Eleven battery cells with foam pads between them are pressed into a row, and two bands keep them pressed. Design the band.

Each band goes round both aluminium end plates. Their outer faces are 479 mm apart. The plates are 151 mm wide and 90 mm high, with outer corners of 10 mm radius. Other parts need their outer faces below 13 mm and above 79 mm from the foot. Insulating film on the row's sides is 150 mm across, and the band mustn't rub through it. A second row stands alongside, 155 mm between centres, with bands of its own.

The pads push with 2.6 kN a row when fitted. Swelling cells will raise that by an amount not yet measured, so leave a large reserve. The row must not grow noticeably longer. The band is put on in a press that squeezes the row a little shorter, and is never adjusted. Annual quantity: 400,000.

A closed loop in pure tension holds the row with very little material. It slips over while the press squeezes the row, and the pads then push it tight, so it needs no screws or tensioner.

The strip is 1 x 20 mm. Two bands make four strands, so each carries 2.6 kN / 4 = 0.65 kN, or 33 MPa. Type 304 yields at about 210 MPa, which gives 17 kN for the row, over six times the fitted force. At 33 MPa a 479 mm strand stretches only 0.08 mm.

Thin strip also suits the space. The end plates of the two rows are 4 mm apart, and with a band on each, 2 mm remain. Inside, the loop is 151 mm wide, so it runs 0.5 mm clear of the film.

The strip is bent to the plates' 10 mm corner radius, so it lies flat against them. Its two ends meet in the middle of one plate's outer face. Before the loop goes on the row, a separate splice of the same strip, 50 mm long, is lap welded over them from outside. The weld on each end must carry 20 mm² x 210 MPa = 4.2 kN, or the row doesn't reach its 17 kN. Stainless steel needs no coating, which the bends might crack.

CAD program (build123d, mm):

```python
"""Band."""

from build123d import *

cells = 11
cell_t = 38
cell_w = 148
pad_gap = 2
film = 0.5
pitch = cell_t + pad_gap
row_l = cells * pitch - pad_gap + 2 * film
end_t = 20
end_w = cell_w + 3
end_r = 10
band_t = 1
band_w = 20


def grown(size, radius, by, **options):
    return RectangleRounded(size[0] + 2 * by, size[1] + 2 * by, radius + by, **options)


band_loop = (row_l + 2 * end_t, end_w)

with BuildPart() as p:
    with BuildSketch():
        grown(band_loop, end_r, band_t)
        RectangleRounded(*band_loop, end_r, mode=Mode.SUBTRACT)
    extrude(amount=band_w)

result = p.part
```
